A serving robot needs 8,000 black head caps a year: forehead, two cat's ears and the top of the canopy, round a face unit of 285 × 201 mm that leans back so that it looks 40 degrees upward. From the floor and turning axis, −y forward, the crown is near z 1,264 and opens, on its middle line, for a camera lens of 22 mm at y −40, an emergency stop in a 60 mm dish at y 52 and a 14 mm touch key at y 128. Each ear has a crescent light. A steel frame below holds the camera and the stop, and offers screws at (±50, −108, 1,224) and two rubber buffers at (±55, 70), topped at z 1,257; a liner has two more screws at (±98, 72, 1,236). All four run forward and up, along the face's normal. A white band meets the cap's lower edge and must stay flush with it. Someone may lean on it with 150 N above a buffer.

The 3 mm shell need not carry 150 N across the canopy by itself. Its inner face lies about 0.6 mm below the buffers' free tops, so it rests on them and passes the load straight to the frame.

The cap is one ABS moulding, so that no seam crosses the forehead or the ears. It is pulled along the face's normal. The crown's holes are formed where the mould halves pass each other, and only the two ear windows need slides. The face opening leaves 0.3 mm round the unit.

Four bosses take tapping screws from below, two from the frame and two from the liner, so no screw shows on top. Between them the edge could drift from the white band. Six tongues, three a side, therefore reach down behind it with sloped tips that guide them in. The stop's hole widens upward with its draft: in the wall it is 61.4 mm wide and 61.8 mm long, which leaves 0.7 mm at the sides of its dish and 0.9 mm before and behind it.

CAD program (build123d, mm):

```python
"""Head cap. Black: the rim round the face, the forehead, both ears and the top of the canopy.

It lies in the plane of the face: x across, y (u below) up the face, z (w below) out of it.
Its origin is at (0, -218, 1155) from the turning axis and the floor; LEVEL brings what is drawn from those into this plane.
"""

import functools
import math
from bisect import bisect
from itertools import accumulate
from build123d import *

X, Y, Z = Vector(1, 0, 0), Vector(0, 1, 0), Vector(0, 0, 1)
SIDES = (1, -1)
WALL, BAND_WALL = 3, 4.2  # all covers; the head shell, whose band is long and narrow
DRAFT = 1
SEAM = 0.4  # gap between covers
BOSS_D, PILOT_D = 8.6, 3.3  # for 4.2 tapping screws
BODY_R = 267
NECK_Z = 1000
FACE_Y, FACE_Z, FACE_TILT = -218, 1155, 40
SIN, COS = math.sin(math.radians(FACE_TILT)), math.cos(math.radians(FACE_TILT))
HEAD = Plane((0, FACE_Y, FACE_Z), X, (0, -COS, SIN)).location
LEVEL = HEAD.inverse()
CHIN_Y, CHIN_R, CROWN_Z, TAIL_Y, CANOPY_Z = -277, 460, 1264, 178, 1236
EAR_X, EAR_Y, EAR_Z = 137, -97, 1302  # where the ear's three slopes would meet
BAND_FOOT = [(-225, 985), (-223, NECK_Z), (-216, 1040), (-202, 1086), (-181, 1130), (-159, 1165), (-132, 1194), (-102, 1216), (-64, 1231), (-20, 1236), (40, 1236), (120, CANOPY_Z), (220, CANOPY_Z)]  # y, z
BAND_TOP = [(-238, 1114), (-211, 1146), (-180, 1183), (-150, 1216), (-120, 1237), (-80, 1250), (-30, 1254), (30, 1253), (90, 1250), (150, 1247), (220, 1244)]
CHIN_SEAM = [(0, 1060), (50, 1062), (82, 1067), (108, 1079), (127, 1097), (141, 1116), (165, 1160)]  # x, z
FAN_Y, FAN_Z, FAN_STEP = -20, 990, 4.3  # the head's sections fan out from here
GLASS = (276, 192)
GLASS_U = 15
GLASS_FULL = 3.4
BEZEL_RIM = 4.5
TOP_CAMERA_Y = -40
STOP_Y = 52
STOP_CUP_D = 60
POWER_KEY_Y = 128
POWER_KEY_D = 14
CROWN_HOLES = [(TOP_CAMERA_Y, 25), (STOP_Y, STOP_CUP_D + 1), (POWER_KEY_Y, POWER_KEY_D - 0.1)]  # y, diameter
CAP_GATE = (312.25, -230)
CAP_TONGUES = (-20, 20, 60)  # y: they reach down behind the band
EAR_LIGHT = [(-115, 1267), (-91, 1282), (-62, 1268), (-91, 1276)]  # y, z: tip, crown, tip, hollow
FRAME_FACE_W = -40
CAP_SCREWS = [(s * 50, 124) for s in SIDES]
TAIL_SCREWS = [(s * 98, 249, -170) for s in SIDES]


def tan(degrees):
    return math.tan(math.radians(degrees))


def peg(point, way, d, length, draft=DRAFT):
    """A cone that is d across at the point and narrows along the way."""
    return Solid.make_cone(d / 2, d / 2 - length * tan(draft), length, Plane(tuple(point), z_dir=way))


def outline(points, radii=0):
    """A polygon with rounded corners: one radius, or one for each corner."""
    face = Face(Wire.make_polygon(points))
    for point, r in zip(points, radii if isinstance(radii, (list, tuple)) else [radii] * len(points)):
        if r:
            face = face.fillet_2d(r, [face.vertices().sort_by_distance(point)[0]])
    return face


def rounded(w, h, r):
    return outline([(-w / 2, -h / 2), (w / 2, -h / 2), (w / 2, h / 2), (-w / 2, h / 2)], r)


def slot(w, h):
    a, r = (w - h) / 2, h / 2
    return Face(Wire([Edge.make_line((-a, -r), (a, -r)), Edge.make_three_point_arc((a, -r), (a + r, 0), (a, r)),
                      Edge.make_line((a, r), (-a, r)), Edge.make_three_point_arc((-a, r), (-a - r, 0), (-a, -r))]))


def drafted(shape, z0, z1, draft=DRAFT, plane=Plane.XY):
    """shape(inset) at z0, narrowing to z1."""
    ends = [(plane.location * Location((0, 0, z)) * shape(i)).outer_wire() for z, i in ((z0, 0), (z1, abs(z1 - z0) * tan(draft)))]
    return Solid.make_loft(ends, ruled=True)


def rib(a, b, z0, z1, t, draft=DRAFT):
    """A rib from a to b, t thick at its root z0."""
    a, b = Vector(a), Vector(b)
    return drafted(lambda i: rounded((b - a).length - 2 * i, t - 2 * i, 0), z0, z1, draft, Plane((a + b) / 2, b - a, Z))


def across(face, plane, a, b):
    """The face, drawn on the plane, drawn out from a to b along its normal."""
    return Solid.extrude(plane.offset(a).location * face, plane.z_dir * (b - a))


def keep(solid, point, normal):
    """What lies on the side of the plane that the normal points to."""
    return solid.split(Plane(tuple(point), z_dir=normal), Keep.TOP)


def into_wall(wall, seat, way, d, draft):
    """A cone from the seat along the way, widening, that ends within the wall that it meets; and how far a core pin may reach."""
    seat, way = Vector(seat), Vector(way)
    hit, normal = min(((p, n) for p, n in wall.find_intersection_points(Axis(seat, way)) if (p - seat).dot(way) > 0), key=lambda h: (h[0] - seat).length)
    normal = normal if normal.dot(way) < 0 else -normal
    return keep(peg(seat, way, d, (hit - seat).length + 2 * d, -draft), hit - normal * 1.3, normal), (hit - seat).length - 2 * tan(normal.get_angle(-way)) - 0.1


def boss(wall, seat, way, d=BOSS_D, pilot=PILOT_D):
    """A screw boss, cored down to the wall."""
    body, reach = into_wall(wall, seat, way, d, 0.6)
    return body.cut(peg(seat, way, pilot, reach, 0.6))


def mirrored(rows):
    """Points (x, z) of the right half, up to the middle, and on down the left."""
    return [*rows, *((-x, z) for x, z in rows[::-1] if x)]


def closed(curve, *corners, parts=1):
    """The face within a spline through the curve's points and straight lines on through the corners."""
    points, spline = [curve[-1], *corners, curve[0]], Edge.make_spline([Vector(p) for p in curve])
    lengths = [spline.trim(k / parts, (k + 1) / parts) for k in range(parts)] if parts > 1 else [spline]
    return Face(Wire([*lengths, *(Edge.make_line(a, b) for a, b in zip(points, points[1:]))]))


def blend(a, b, k):
    """The edge between two faces, rounded over about k."""
    return max(a, b) + max(1 - abs(a - b) / k, 0) ** 3 * k / 6


def ease(v, a, b):
    t = min(max((v - a) / (b - a), 0), 1)
    return t * t * (3 - 2 * t)


def head_form(x, y, z):
    """How far a point lies outside the head: chin, face, crown, ears, tail and flanks, blended."""
    x, u, w = abs(x), (y - FACE_Y) * SIN + (z - FACE_Z) * COS, (z - FACE_Z) * SIN - (y - FACE_Y) * COS
    jowl = ease(z, NECK_Z, 1095)
    r = 1 / ((1 - jowl) / BODY_R + jowl / CHIN_R)
    chin = math.hypot(x, y + BODY_R - jowl * (CHIN_Y + BODY_R) - r) - r
    face = w + 1 + max(u - 110, 0) ** 2 / 1100
    crown = z - CROWN_Z + (y + 30) ** 2 / 2400 + x * x / 6600
    ear = blend((z - EAR_Z + 0.58 * (EAR_X - x)) * 0.87, (z - EAR_Z + 0.62 * (y - EAR_Y)) * 0.85, 24)
    top = blend(face, -blend(-crown, -ear, 18), 40 - 20 * ease(x, 70, 130))
    tail = (z - CANOPY_Z) * 0.81 + (y - TAIL_Y + x * x / 440 + (x / 52) ** 4) * 0.58
    cheek = blend(x - 160 + 0.12 * (w + 45) - 0.09 * (u + 30), (x - 149 + 0.26 * (w + 8)) * 0.97, 12)
    cheek = blend(cheek, x - 154 + 0.03 * (w + 60) - 0.095 * (u + 50), 10)
    flank = blend(cheek, (x - 157 + max(y + 110, 0) ** 2 / 2300 + 0.3 * (z - CANOPY_Z)) * 0.96, 12)
    return blend(blend(blend(top, chin, 10), tail, 12), flank, 14 + 22 * ease(z, NECK_Z, 1050) * ease(w, -8, -35) * ease(y, -150, -200))


def station(y, z):
    """Where a point lies along the head (degrees round the fan, then on along the canopy), and how far out."""
    if y > FAN_Y:
        return 90 + (y - FAN_Y) / FAN_STEP, z - FAN_Z
    return math.degrees(math.atan2(z - FAN_Z, FAN_Y - y)), math.hypot(y - FAN_Y, z - FAN_Z)


def spot(s, out):
    a = math.radians(min(s, 90))
    return FAN_Y - out * math.cos(a) + max(s - 90, 0) * FAN_STEP, FAN_Z + out * math.sin(a)


def side_line(points):
    """How far out a line of the side view lies at each station."""
    curve = Edge.make_spline([Vector(p) for p in points])
    ss, outs = zip(*(station(p.X, p.Y) for p in curve.positions([k / 500 for k in range(501)])))

    def out(s):
        k = min(max(bisect(ss, s), 1), len(ss) - 1)
        return outs[k - 1] + (outs[k] - outs[k - 1]) * (s - ss[k - 1]) / (ss[k] - ss[k - 1])
    return out


band_foot = side_line(BAND_FOOT)


def section(form, inset, s, base, way, count):
    """Points on the form's outline at station s, from one side of the base line to the other, closer where it turns."""
    def gap(x, h):
        p = (x, *spot(s, base + way * h))
        f = form(*p)
        return f + inset * math.hypot(*(form(*(v + 0.1 * (i == k) for i, v in enumerate(p))) - f for k in range(3))) / 0.1 if inset else f

    def reach(a, b):
        lo, hi = 0, 1.4
        for _ in range(15):
            lo, hi = ((lo + hi) / 2, hi) if gap(a * (lo + hi) / 2, b * (lo + hi) / 2) < 0 else (lo, (lo + hi) / 2)
        return a * lo, b * lo

    wide, high = reach(150, 0)[0], reach(0, 100)[1]
    fine = [reach(wide * math.cos(a), high * 1.5 * math.sin(a)) for a in (k * math.pi / 120 for k in range(61))]
    run = [0, *accumulate(math.dist(p, q) * (1 + 3 * ease(p[0] / wide, 0.6, 0.85)) for p, q in zip(fine, fine[1:]))]
    half = []
    for k in range(count):
        i = bisect(run, goal := run[-1] * k / count) - 1
        t = (goal - run[i]) / (run[i + 1] - run[i])
        half.append(reach(*(p + (q - p) * t for p, q in zip(fine[i], fine[i + 1]))))
    return [Vector(x, *spot(s, base + way * h)) for x, h in mirrored([*half, (0, high)])]


def lofted(sections):
    wires = [Wire([Edge.make_spline(p, parameters=list(range(len(p)))), Edge.make_line(p[-1], p[0])]) for p in sections]
    return Solid.make_loft(wires).moved(LEVEL)


@functools.cache
def head_body(inset=0):
    stations = [-1 - inset / 3 + (139 + inset / 3) * k / 90 for k in range(91)]
    base = lambda s: band_foot(s) - 8 - 2 * inset - 12 * ease(s, 120, 140)
    return lofted([section(head_form, inset, s, base(s), 1, 26) for s in stations])


def sideways(face):
    """A face of the side view (y, z), drawn right through the head."""
    return across(face, Plane.YZ, -200, 200).moved(LEVEL)


def cap_zone(gap):
    """What lies on the black side of the seam round the cap."""
    side = [(y + gap, z - gap) for y, z in BAND_TOP]
    chin = [(x + gap * x / 165, z - gap) for x, z in CHIN_SEAM[::-1]]
    front = across(closed(mirrored(chin), (-170, 1330), (170, 1330), parts=5), Plane.XZ, -230, 310).moved(LEVEL)
    return sideways(closed(side, (220, 1320), (-300, 1320), (-300, 1040), (side[0][0] - 12, 1040), parts=9)) & front


def face_outline(grow):
    """The outline of the cover glass, grown all round."""
    half = [v / 2 + grow for v in GLASS]
    radius = lambda a: (abs(math.cos(a) / half[0]) ** GLASS_FULL + abs(math.sin(a) / half[1]) ** GLASS_FULL) ** (-1 / GLASS_FULL)
    points = [Vector(radius(a) * math.cos(a), GLASS_U + radius(a) * math.sin(a)) for a in (k * math.pi / 20 for k in range(40))]
    return Face(Wire([Edge.make_spline(points, periodic=True)]))


EAR_FLANK = Plane((140, EAR_Y, 1276), Y, (1, 0, 0.3))  # back of the ear's light guide


def ear_plug(grow, depth=0):
    """The crescent of the left ear's light, from depth behind its back outward."""
    (y0, z0), (y1, z1), (y2, z2), (y3, z3) = EAR_LIGHT

    def crescent(inset):
        g = grow - inset
        top = [(y0 - g, z0 + 2.4 + g), (y1, z1 + g), (y2 + g, z2 + 2.4 + g)]
        foot = [(y2 + g, z2 - 1.6 * g), (y3, z3 - g), (y0 - g, z0 - 2 * g)]
        return Face(Wire([Edge.make_three_point_arc(*top), Edge.make_line(top[2], foot[0]), Edge.make_three_point_arc(*foot), Edge.make_line(foot[2], top[0])]))

    return keep(drafted(lambda i: crescent(i - 85 * tan(DRAFT)), 225, 130, DRAFT, Plane.YZ), EAR_FLANK.origin - EAR_FLANK.z_dir * depth, EAR_FLANK.z_dir).moved(LEVEL)


def other_side(shape):
    return shape.mirror(Plane.YZ)


def slanted_pilot(seat):
    """The core of a boss that stands on a steep wall: its end follows the wall."""
    return peg(seat, Z, PILOT_D, 50, 0.6) & head_body(WALL).moved(Location((0, 0, 0.5)))


def gate_flat(u, w):
    return Plane((0, u, w), z_dir=(0, -1, -tan(DRAFT)))


def crown_plugs():
    """The halves of the mould pass each other in these holes: each forms the wall that looks at it."""
    return [drafted(lambda i: slot(d + 0.4 - 2 * i, d - 2 * i), CROWN_Z - 24, CROWN_Z + 10, -0.6, Plane((0, y, 0), Y, Z)).moved(LEVEL) for y, d in CROWN_HOLES]


def cap_tongue(y, side):
    """A rib of the cap that stands behind the band, with a lead-in."""
    z = spot(s := station(y, CANOPY_Z)[0], side_line(BAND_TOP)(s))[1] - SEAM
    _, u, w = (LEVEL * Location((0, y, z))).position
    x = max(p.X for p, n in head_body(BAND_WALL).find_intersection_points(Axis((0, u, w), X))) - 0.3
    shape = outline([(x - 9, w - 9), (x - 3, w - 9), (x, w), (x - 0.1, w + 3), (x + 9, w + 3), (x + 9, w + 40), (x - 10, w + 40)])
    blade = across(shape, Plane.XZ, -u - 2, 2 - u) & rib((x - 20, u), (x + 20, u), w + 40, w - 10, 2.5, 0.6)
    return (blade if side > 0 else other_side(blade)) & head_body(WALL).moved(Location((side * 0.8, 0, 0.8)))


opened = True

with BuildPart() as cap:
    add(head_body() & cap_zone(0))
    add(head_body(WALL), mode=Mode.SUBTRACT)
    add(drafted(lambda i: face_outline(BEZEL_RIM + 0.3 - i), 5, -14, 0.6), mode=Mode.SUBTRACT)
    add([*(boss(cap.part, (x, u, FRAME_FACE_W), Z) for x, u in CAP_SCREWS), *(into_wall(cap.part, seat, Z, BOSS_D, 0.6)[0] for seat in TAIL_SCREWS),
         *(cap_tongue(y, s) for y in CAP_TONGUES for s in SIDES)])
    add([*crown_plugs(), *(slanted_pilot(seat) for seat in TAIL_SCREWS)], mode=Mode.SUBTRACT)
    split(bisect_by=gate_flat(*CAP_GATE))
    if opened:
        add([ear_plug(0.1, 3), other_side(ear_plug(0.1, 3))], mode=Mode.SUBTRACT)

result = cap.part
```
